A gear motor turns a track sprocket made of two parallel toothed discs, each 2 mm thick. This part joins the sprocket to the motor shaft. Datum: the end face of the motor's boss, measured outward along the shaft.

- Shaft: 6 mm, 5.5 mm over its flat. It ends at 15 mm, and the flat covers the last 12 mm.
- The inner disc lies from 9 to 11 mm. Its hole is 15.4 mm across, with a flat 6.7 mm from the axis.
- The outer disc's inner face is at 29 mm, and it has a 6.4 mm hole for an M6 x 10 screw.
- Three posts between the discs leave a radius of 10.5 mm free.
- The boss must not be rubbed.
- Torque 2 N m at stall, both ways; side pull 83 N at 20 mm.
- The teeth must line up with the track without measuring at assembly.
- The sprocket comes off with hand tools. Needed: 4,000 a year.

I turn this from 6061-T6 bar, 15 mm across and 28 mm long, so it starts 1 mm clear of the boss and ends on the outer disc.

The blind bore is 6.02 mm wide and 14 mm deep. The shaft's end stops on its floor, which sets the teeth in line without measuring. From the other end an M6 thread, 10 mm deep, takes the screw that draws the outer disc tight. Its drilled hole leaves 1.6 mm of floor between the two.

A flat milled 6.5 mm from the axis keys the inner disc, so the torque doesn't hang on the end screw alone.

Two M3 set screws enter through that flat, at 5 and 12 mm from the motor end. Both land on the shaft's flat, and they stand on either side of the inner disc. The wall there is 3.5 mm and the shaft's flat lies 0.5 mm deeper, so 4 mm set screws end flush.

The part in FreeCAD (millimetres):

```python
"""Coupling. Its motor end is at z = 0, 1 mm outward of the boss's end face, and z points outward.

PLATE_Y, TRACK_Y, MOTOR_Y and COUPLING_Y count from the middle of the chassis.
"""

import FreeCAD as App
import Part
from FreeCAD import Vector
from math import radians, tan

SHEET = 3
PLATE_Y = 81  # outer face of each side plate
TRACK_Y = 104
ROW_Y = 10  # from the track's middle to the middle of each toothed disc
DISC_T = 2
POST_L = 2 * ROW_Y - DISC_T
BOSS_H = 6
SHAFT_L = 21
MOTOR_Y = PLATE_Y - SHEET
COUPLING_D, COUPLING_FLAT, COUPLING_CHAMFER = 15, 6.5, 0.4
COUPLING_Y = MOTOR_Y + BOSS_H + 1
COUPLING_L = TRACK_Y + POST_L / 2 - COUPLING_Y
COUPLING_BORE = 6.02
COUPLING_BORE_L = MOTOR_Y + SHAFT_L - COUPLING_Y  # the shaft's end stops on the bore's floor, with the teeth in line with the wheels
END_THREAD, END_DRILL = 10, 11.5  # depths of the M6 for the end screw, and of its 5 mm hole
SET_SCREW_Z = (5, 12)

coupling = Part.makeCylinder(COUPLING_D / 2, COUPLING_L)
coupling = coupling.cut(Part.makeCylinder(3, END_THREAD, Vector(0, 0, COUPLING_L - END_THREAD)))  # M6 for the end screw
coupling = coupling.cut(Part.makeCylinder(2.5, END_DRILL, Vector(0, 0, COUPLING_L - END_DRILL)))
point_h = 2.5 * tan(radians(20))
coupling = coupling.cut(Part.makeCone(0, 2.5, point_h, Vector(0, 0, COUPLING_L - END_DRILL - point_h)))  # the drill's point
coupling = coupling.cut(Part.makeCylinder(COUPLING_BORE / 2, COUPLING_BORE_L))  # takes the 6 mm D shaft

ends = [e for e in coupling.Edges if min(abs(e.CenterOfMass.z), abs(e.CenterOfMass.z - COUPLING_L)) < 1e-4]
coupling = coupling.makeChamfer(COUPLING_CHAMFER, ends)

coupling = coupling.cut(Part.makeBox(COUPLING_D, COUPLING_D, COUPLING_L,
                                     Vector(-COUPLING_FLAT - COUPLING_D, -COUPLING_D / 2, 0)))
for z in SET_SCREW_Z:
    coupling = coupling.cut(Part.makeCylinder(1.5, COUPLING_D, Vector(0, 0, z), Vector(-1, 0, 0)))  # M3 for the set screws

result = coupling.removeSplitter()
Part.show(result)
```
